Background: the elbow motor of a robot arm sits in a round aluminium can, whose open end needs a closure that a fitter can take off to reach the motor's plugs.

Requirements
- Can: 144 mm outside, 131 mm bore. Its end face has four M3 threads on a 137.5 mm circle, 90° apart.
- The motor ends 45 mm inside the can.
- Centred on the can by itself, so that the outsides run flush.
- Screw heads must not stand out: the elbow swings close to machines and people.
- IP40, with knocks from workpieces; painted.
- One per robot, 300 a year.

Everything about this lid is round except its screws, so it is turned from a slice of 6061 bar, then notched and drilled. At 300 a year that needs no tool.

A 2 mm spigot of 130.8 mm enters the 131 mm bore and centres the lid, whose disc matches the can at 144 mm. The disc is 7 mm thick: 4 mm stays under each M3 head, and the 3 mm above it hides the head.

The screws lie only 3.25 mm from the rim. A 6.5 mm counterbore would just touch the edge and leave a sliver of metal. I mill notches instead, 8 mm in radius round the screw and widening outward through the rim. They leave no thin edge, are quick to cut, and give a key plenty of room.

The part in CadQuery (millimetres):

```python
"""Can lid."""

import math
import cadquery as cq

CLEARANCE = 3.4
LEAD = 0.5  # lead-in chamfers


def polar(radius, angle):
    return radius * math.cos(math.radians(angle)), radius * math.sin(math.radians(angle))


CAN_SIZE = 144
CAN_BORE = 131
CAN_LID_SCREW_CIRCLE = (CAN_SIZE + CAN_BORE) / 2
CAN_LID_GRIP = 4
CAN_LID_THICK, CAN_LID_NOTCH = 7, 8
CAN_LID_SPIGOT = 2


def teardrop(plane, a, ra, b, rb):
    """Two circles and the tangents between them."""
    turn = math.degrees(math.acos((ra - rb) / (b - a)))
    near = [(a + x, y) for x, y in (polar(ra, t) for t in (turn, 180, -turn))]
    far = [(b + x, y) for x, y in (polar(rb, t) for t in (-turn, 0, turn))]
    return (
        plane.moveTo(*near[0])
        .threePointArc(near[1], near[2])
        .lineTo(*far[0])
        .threePointArc(far[1], far[2])
        .close()
    )


r_spigot = (CAN_BORE - 0.2) / 2
r_lid = CAN_SIZE / 2
lid = (
    cq.Workplane("XZ")
    .polyline([
        (0, -CAN_LID_SPIGOT),
        (r_spigot - LEAD, -CAN_LID_SPIGOT),
        (r_spigot, -CAN_LID_SPIGOT + LEAD),
        (r_spigot, 0),
        (r_lid - LEAD, 0),
        (r_lid, LEAD),
        (r_lid, CAN_LID_THICK - LEAD),
        (r_lid - LEAD, CAN_LID_THICK),
        (0, CAN_LID_THICK),
    ])
    .close()
    .revolve(360, (0, 0, 0), (0, 1, 0))
)

r_screws = CAN_LID_SCREW_CIRCLE / 2
notch = teardrop(
    cq.Workplane("XY", origin=(0, 0, CAN_LID_GRIP)),
    r_screws, CAN_LID_NOTCH, r_screws * 1.2, 2 * CAN_LID_NOTCH,
).extrude(CAN_LID_THICK - CAN_LID_GRIP)
for k in range(4):
    lid = lid.cut(notch.rotate((0, 0, 0), (0, 0, 1), 45 + 90 * k))

# Clearance holes
holes = (
    cq.Workplane("XY")
    .polarArray(r_screws, 45, 360, 4)
    .circle(CLEARANCE / 2)
    .extrude(CAN_LID_GRIP)
)
result = lid.cut(holes)
```
